A person walking behind a glass lifter steers it with a tiller. This arm joins the tiller's bracket to the upright steering post.

Datum: the post's axis, and the level of the bracket's foot.

1. The post is 70 mm across and passes up through the arm.
2. The bracket stands on top, from 134 to 282 behind the axis, and is 70 wide.
3. The hardest push is 360 N sideways on the grip, 610 above the bracket's foot and about 260 behind the axis.
4. The arm swings 80° each way. The mast stands about 250 ahead of the axis, and a stop finger turns 132 below the foot.
5. It is used outdoors and gets knocked.
6. 150 a year.

The push twists the arm more than it bends it: 360 N × 0.61 m = 220 N m. A closed tube would be stiffer, but the post has to pass through and be welded where it can be reached. A channel with its legs down leaves a flat top for the bracket and an open underside.

I fold it from S235 sheet, 120 mm wide and 70 high. As an open section of 5 mm it sees about 105 MPa in shear, against about 135 at yield. In 4 mm sheet it would be about 165, so 5 it is.

The post's hole is 70.4 mm, which leaves about 25 mm of top on each side. The arm starts 55 mm ahead of the axis and ends 335 behind it, so the bracket's foot lies fully on it. Its legs end 62 mm above the stop finger. The blank's corners are rounded to 8 mm, since people walk close behind.

The part in CadQuery (millimetres):

```python
"""Steering arm: x points to the rear from the post's axis, and z = 0 is the underside of the top, so the bracket's foot lies at z = 5."""

import cadquery as cq

WELD_PLAY = 0.4
POST_D = 70
ARM_W = 120
ARM_H = 70
ARM_T = 5
ARM_FRONT = -55
ARM_END = 335


def bend_radius(t):
    return 1.5 * t if t < 6 else 2 * t


def rounded_bar(width, height, r):
    """A bar along the arm, standing on the legs' lower edge, with its upper long edges rounded."""
    return (
        cq.Workplane("XY", origin=(ARM_FRONT, 0, ARM_T - ARM_H))
        .box(ARM_END - ARM_FRONT, width, height, centered=(False, True, False))
        .edges("|X and >Z")
        .fillet(r)
    )


inside = rounded_bar(ARM_W - 2 * ARM_T, ARM_H - ARM_T, bend_radius(ARM_T))

result = (
    rounded_bar(ARM_W, ARM_H, bend_radius(ARM_T) + ARM_T)
    .cut(inside)
    # the legs' lower corners
    .edges("|Y and <Z")
    .fillet(8)
    # the post's hole
    .cut(cq.Workplane("XY").circle((POST_D + WELD_PLAY) / 2).extrude(ARM_T))
)
```
